When a tipping body reaches full tip, a cable pulls the pump's valve spool back from raise to hold. This part joins cable and spool. Positions are in mm behind the valve housing's rear face, on the spool's axis, at hold.

- Spool: a 12 mm stem ending at 44.5, with a horizontal 5 x 18 mm spring pin through it at 38.5. It moves 12.7 forward to raise and 12.7 back to lower.
- Bracket: a 5 mm steel wall with its front face at 34.5 and a 19.5 mm hole. The part must stop against it at hold, so that the cable can never reach lower.
- The driver must still be able to lower while the part stays put.
- Cable: its fork takes a 14.2 mm tang with a horizontal 8 mm eye, always behind the wall.
- Pull: about 540 N (663 of air, 85 of oil jets and 45 of friction, less 254 of spring).
- Mud and road salt; 3,000 a year.

The cable may move the spool to hold and no further, yet the spool must be free to go on to lower. A flanged cap with a slot does both.

A 27 mm flange, 3 mm thick, meets the bracket's wall at hold, while the 18.5 mm body passes through the 19.5 mm hole. The spring pin works in a slot 5.8 mm wide with 13.3 mm between its end centres: the 12.7 mm stroke and 0.6 to spare. The 12.8 mm bore is 27.5 mm deep, because in lower the stem reaches 25.7 mm into it.

The cable's pull reaches the pin through the slot's front end. About 2.6 mm of pin bears on each wall, so 540 N gives 540 / (2 × 2.6 × 5) = 21 MPa. Free-cutting steel 11SMnPb30, turned and zinc-plated, is ample.

The tang starts 28 mm from the front. In raise the pin carries it 12.7 mm forward, which still leaves more than 7 mm between tang and wall for the fork.

CAD program (build123d, mm):

```python
"""Stop cap. Its slot lets the spool go back to lower while the cap stays against the bracket.

Z = 0 is the flange's front face, CAP_Z behind the valve housing's rear face at hold; Z points to the rear and X is horizontal.
STOP_PIN_Z alone counts from the housing's front face, VALVE_L ahead of its rear face.
"""

from build123d import *

VALVE_L = 112
STROKE = 12.7
TANG_W = 14.2
STOP_PIN = 5
STOP_PIN_Z = VALVE_L + 38.5
CAP_Z, CAP_D, CAP_L, CAP_BORE, CAP_DEPTH, CAP_FLANGE, CAP_FLANGE_T, CAP_TANG, CAP_EYE = 31.5, 18.5, 44, 12.8, 27.5, 27, 3, 16, 8
CAP_PIN_Z, CAP_SLOT, CAP_SLOT_L = STOP_PIN_Z - VALVE_L - CAP_Z, STOP_PIN + 0.8, STROKE + 0.6


def rod(d, start, end, places=((0, 0),), mode=Mode.ADD):
    with Locations(*[(x, y, (start + end) / 2) for x, y in places]):
        Cylinder(d / 2, abs(end - start), mode=mode)


def bore(d, start, end, places=((0, 0),)):
    rod(d, start, end, places, Mode.SUBTRACT)


def cross_hole(d, z, rotation=0):
    with Locations(Location((0, 0, z), (0, 0, rotation))):
        Cylinder(d / 2, 100, rotation=(0, 90, 0), mode=Mode.SUBTRACT)


def flats(width, start, end):
    with Locations(*[(side * (width / 2 + 10), 0, (start + end) / 2) for side in (1, -1)]):
        Box(20, 60, abs(end - start), mode=Mode.SUBTRACT)


def rims(part, *circles):
    """The round edges of a turned piece that lie at (diameter, z)."""
    return [e for e in part.edges().filter_by(GeomType.CIRCLE) if any(abs(2 * e.radius - d) + abs(e.arc_center.Z - z) < 1e-3 for d, z in circles)]


with BuildPart() as cap:
    rod(CAP_FLANGE, 0, CAP_FLANGE_T)
    rod(CAP_D, 0, CAP_L)
    chamfer(rims(cap, (CAP_D, CAP_L), (CAP_FLANGE, 0)), 1)
    bore(CAP_BORE, 0, CAP_DEPTH)
    flats(TANG_W, CAP_L - CAP_TANG, CAP_L)
    cross_hole(CAP_EYE, CAP_L - CAP_EYE)
    with BuildSketch(Plane.YZ):
        with Locations((0, CAP_PIN_Z + CAP_SLOT_L / 2)):
            SlotCenterToCenter(CAP_SLOT_L, CAP_SLOT, rotation=90)
    extrude(amount=CAP_D, both=True, mode=Mode.SUBTRACT)

result = cap.part
```
